- Carries the left and right gearboxes of one axle under the deck of a small robot car.
- Datum: deck underside, on the car's centreline; depths run down from it.
- Deck: flat, with 3.4 mm holes for M3 screws at 11.5 and 20 mm to each side, in one line across the car.
- Gearboxes: flat inner faces 27.5 mm to each side. Each has two M3 bolts on that same line, 9.2 and 26.8 mm deep. These bolts alone set the axle's height.
- A motor strap stands 0.3 mm proud of each gearbox face, from 6.8 mm beside the bolt line, between 13.7 and 22.3 mm deep.
- Load: 38 N upward at each wheel, 62 mm from the centreline and 20.8 mm off the bolt line.
- Nothing may hang lower than 35 mm.
- Indoor use with constant motor vibration; 10,000 a year.

The two wheels bend the bracket in opposite senses, so one U takes both moments through its web and spares the deck. At 10,000 a year a progressive die pays. I use 2 mm S355.

At the upper bolt the leg carries 38 × 35.5 = 1,350 N mm on a net 11.9 × 2 mm section, which is 170 MPa. Bending gives 200 MPa at the outer web holes. Yield is 355, which leaves room for the twist.

The web and the tops of the legs are 15 mm wide. Below the upper bolts the legs narrow to 12 mm, which keeps them clear of the motor strap. They end 32.5 mm down.

The bends have a 3 mm inside radius and end 22.5 mm from the centreline, so the outermost web hole, whose edge is at 21.5 mm, lies in the flat. That is only 1 mm from the bend, and bending would pull a finished hole out of round, so the web holes are drilled and tapped after bending. The web is tapped M3, so no nuts are needed under the deck. The bolt holes are 3.1 mm, a close fit, because they locate the gearboxes. They are drilled after bending.

The part in CadQuery (millimetres):

```python
"""Motor bracket. The web lies on z = 0 against the deck, and a leg runs along +z against each gearbox."""

import cadquery as cq

TYRE_D = 65
AXLE_Z = TYRE_D / 2
CASE_X = 27.5  # inner face, from the car's middle
MOUNT_X = -20.8
MOUNT_SPAN = 17.6
MOUNT_HOLES = [(MOUNT_X, s * MOUNT_SPAN / 2) for s in (1, -1)]
DECK_T = 3
DECK_TOP = 53.5
DECK_Z = DECK_TOP - DECK_T
ANGLE_T, ANGLE_W, ANGLE_R, ANGLE_FOOT, ANGLE_CORNER = 2, 12, 3, 18, 1.5
WEB_W, WEB_FLARE, FLARE_R = 15, (11, 14), 1  # a web under the deck joins the left leg to the right one, and is wider as far as the upper bolts
ANGLE_TAPS = (-20, -11.5, 11.5, 20)
ANGLE_BOLTS, ANGLE_BOLT_D = [DECK_Z - AXLE_Z + y for _, y in MOUNT_HOLES], 3.1  # a close fit, so that the bolts locate the gearbox

leg = DECK_Z - ANGLE_FOOT
half = [(CASE_X, 0), (CASE_X, leg), (CASE_X - ANGLE_T, leg), (CASE_X - ANGLE_T, ANGLE_T)]
side = [(WEB_W / 2, 0), (WEB_W / 2, WEB_FLARE[0]), (ANGLE_W / 2, WEB_FLARE[1]), (ANGLE_W / 2, leg)]

outline = (
    cq.Workplane("YZ")
    .polyline(side + [(-y, z) for y, z in side[::-1]])
    .close()
    .extrude(CASE_X, both=True)
    .edges("|X and (not (<Z or >Z))")
    .fillet(FLARE_R)
    .edges("|X and >Z")
    .fillet(ANGLE_CORNER)
)

bracket = (
    cq.Workplane("XZ")
    .polyline(half + [(-x, z) for x, z in half[::-1]])
    .close()
    .extrude(WEB_W / 2, both=True)
    .edges("|Y and (not (<Z or >Z))")
    .fillet(ANGLE_R)
    .edges("|Y and <Z")
    .fillet(ANGLE_R + ANGLE_T)
    .intersect(outline)
)

bolts = (
    cq.Workplane("YZ")
    .pushPoints([(0, z) for z in ANGLE_BOLTS])
    .circle(ANGLE_BOLT_D / 2)
    .extrude(CASE_X + 1, both=True)
)
taps = (
    cq.Workplane("XY")
    .pushPoints([(x, 0) for x in ANGLE_TAPS])
    .circle(3 / 2)  # M3
    .extrude(ANGLE_T)
)

result = bracket.cut(bolts).cut(taps)
```
